This part closes the bottom of an 80 mm round air cylinder and is the face that bolts to a robot's adapter plate. Heights count from the cylinder body's underside, upwards.
- Body: 53 mm mouth, 2 mm deep, then a cone that narrows to the 50 mm bore at +6 mm; M4 threads at radius 34.5 mm on 0, 90, 180 and 270°; a 3 mm dowel standing out 4 mm at 112.5° on that radius.
- Piston: comes to rest on this part at +4.8 mm, with up to 1,295 N. Its central screw head, 14.2 mm across, hangs down to −2.3 mm.
- Air enters from the wall at +3.3 mm, up to 7 bar, and mustn't leak.
- Adapter plate: 40 mm spigot, 3 mm high; two 5 mm pins, 5 mm high, at radius 35 mm on 67.5 and 247.5°; four M5 screws on a 70 mm circle at 45°, some with 9 mm sleeves.
- Two 6 mm switch slots at radius 37.3 mm, 166 and 194°, must run through. Each is open at the side through a 4 mm slit, centred 9.6 mm from the 180° line.
- No more than 12 mm below the body. 400 a year.

Most faces are round, so this is a disc turned from 6061-T6 bar, then drilled, milled for the switch slots and anodised. It is 9 mm thick: M4 heads sink 4.5 mm and leave 4.5 mm under them.

A 52.9 mm spigot centres it in the body. An O-ring of 56 x 2 in a face groove 1.5 mm deep is squeezed 25%. Seven bar over the groove's 60.4 mm gives 2,010 N, or 500 N per screw.

The piston lands on a raised ring, 16 to 22 mm across: 1,295 N on 179 mm² is 7 MPa. Around it a 46 mm boss fills dead volume but stays 1.2 mm lower, so air can spread under the piston around the ring. The pocket inside the ring clears the screw head by 0.5 mm and leaves a 2.2 mm floor over the 4 mm deep pilot recess.

The sleeve seats are 2 mm deep and just nick the chamfered lower edge.

The part in FreeCAD (millimetres):

```python
"""Cap. Heights count upwards from its mounting face, which lies 9 mm below the body's underside."""

import math
import FreeCAD as App
import Part
from FreeCAD import Vector

BODY_D = 80
MOUNT_D, MOUNT_PCD, MOUNT_ANGLES = 5.3, 70, (45, 135, 225, 315)  # M5 screws into the host's adapter plate
SWITCH_D, SWITCH_R, SWITCH_ANGLES = 6, 37.3, (166, 194)  # C-slots for round magnetic switches
SLIT_W, SLIT_X, SLIT_Y = 4, -36, 9.6
MOUTH_D = 53
PISTON_Z = 4.8  # where the piston rests, counted from the body's underside
STOP_D = 22
CAP_H, CAP_CHAMFER = 9, 1
SPIGOT_H, SPIGOT_PLAY, POCKET_D, POCKET_DEPTH = 1.9, 0.1, 16, 7.6
BOSS_D, BOSS_H = 46, 3.6  # fills the dead room under the piston
CAP_GROOVE_ID = 55
CAP_GROOVE_OD = 60.4
CAP_GROOVE_DEPTH = 1.5
CAP_SCREW_D = 4
CAP_SCREW_R = 34.5
CAP_SCREW_ANGLES = (0, 90, 180, 270)
CAP_HEAD_D = 8
CAP_HEAD_DEPTH = 4.5
CLOCK_D = 3
CLOCK_L = 10
CLOCK_ANGLE = 112.5
CLOCK_IN_BODY = 6
CLOCK_PLAY = 0.05
PILOT_D, PILOT_DEPTH = 40, 4  # H7 recess for the adapter plate's spigot
LOCATOR_D, LOCATOR_R, LOCATOR_DEPTH, LOCATOR_ANGLES = 5, 35, 5, (67.5, 247.5)  # H7 dowel holes
SLEEVE_D, SLEEVE_DEPTH = 9, 2
CLEAR = {3: 3.4, 4: 4.5, 6: 6.4}  # clearance holes to ISO 273, by thread size; this part uses the M4 one
DOWEL_ROOM = 1.2
EDGE, BREAK = 0.5, 0.3  # lead-in chamfer, broken edge


def tan(angle):
    return math.tan(math.radians(angle))


def polar(radius, angle, z=0):
    return Vector(radius * math.cos(math.radians(angle)), radius * math.sin(math.radians(angle)), z)


def turned(profile):
    points = [Vector(x, 0, z) for x, z in profile]
    face = Part.Face(Part.makePolygon(points + [points[0]]))
    return face.revolve(Vector(0, 0, 0), Vector(0, 0, 1), 360)


def drilled(d, depth, mouth):
    """The room of a blind hole below z = 0, with a 140 degree point and a countersunk mouth."""
    return turned([(0, 0), (mouth / 2, 0), (d / 2, (d - mouth) / 2), (d / 2, -depth), (0, -depth - d / 2 * tan(20))])


def counterbored(d, head_d, head_depth):
    """The room of a screw hole through the cap, with its head at the mounting face."""
    return Part.makeCylinder(d / 2, CAP_H).fuse(Part.makeCylinder(head_d / 2, head_depth)).removeSplitter()


def cut(part, room, *places):
    """Takes a hole's room out of the part, at each place."""
    return part.cut([room.translated(place) for place in places])


def switch_slots():
    slots = [Part.makeCylinder(SWITCH_D / 2, CAP_H, polar(SWITCH_R, a)) for a in SWITCH_ANGLES]
    for side in (1, -1):
        corner = Vector(SLIT_X - SWITCH_D, side * SLIT_Y - SLIT_W / 2, 0)
        slots.append(Part.makeBox(SWITCH_D, SLIT_W, CAP_H, corner))
    return slots


r, spigot = BODY_D / 2, (MOUTH_D - SPIGOT_PLAY) / 2
shoulder, boss, stop = CAP_H + SPIGOT_H, CAP_H + BOSS_H, CAP_H + PISTON_Z

# Pilot recess, seal groove, spigot, boss, the piston's stop and the room for its screw
cap = turned([
    (0, PILOT_DEPTH), (PILOT_D / 2, PILOT_DEPTH), (PILOT_D / 2, EDGE), (PILOT_D / 2 + EDGE, 0), (r - CAP_CHAMFER, 0),
    (r, CAP_CHAMFER), (r, CAP_H - BREAK), (r - BREAK, CAP_H),
    (CAP_GROOVE_OD / 2, CAP_H), (CAP_GROOVE_OD / 2, CAP_H - CAP_GROOVE_DEPTH),
    (CAP_GROOVE_ID / 2, CAP_H - CAP_GROOVE_DEPTH), (CAP_GROOVE_ID / 2, CAP_H),
    (spigot, CAP_H), (spigot, shoulder - BREAK), (spigot - BREAK, shoulder),
    (BOSS_D / 2, shoulder), (BOSS_D / 2, boss), (STOP_D / 2, boss), (STOP_D / 2, stop), (POCKET_D / 2, stop),
    (POCKET_D / 2, stop - POCKET_DEPTH), (0, stop - POCKET_DEPTH),
])
cap = cut(cap, counterbored(MOUNT_D, SLEEVE_D, SLEEVE_DEPTH), *[polar(MOUNT_PCD / 2, a) for a in MOUNT_ANGLES])
cap = cut(cap, counterbored(CLEAR[CAP_SCREW_D], CAP_HEAD_D, CAP_HEAD_DEPTH), *[polar(CAP_SCREW_R, a) for a in CAP_SCREW_ANGLES])
cap = cap.cut(switch_slots())
locator = drilled(LOCATOR_D, LOCATOR_DEPTH + DOWEL_ROOM, LOCATOR_D + EDGE).rotated(Vector(0, 0, 0), Vector(1, 0, 0), 180)
cap = cut(cap, locator, *[polar(LOCATOR_R, a) for a in LOCATOR_ANGLES])
clock = drilled(CLOCK_D + CLOCK_PLAY, CLOCK_L - CLOCK_IN_BODY + DOWEL_ROOM, CLOCK_D + EDGE)
cap = cut(cap, clock, polar(CAP_SCREW_R, CLOCK_ANGLE, CAP_H))

result = cap.removeSplitter()
Part.show(result)
```
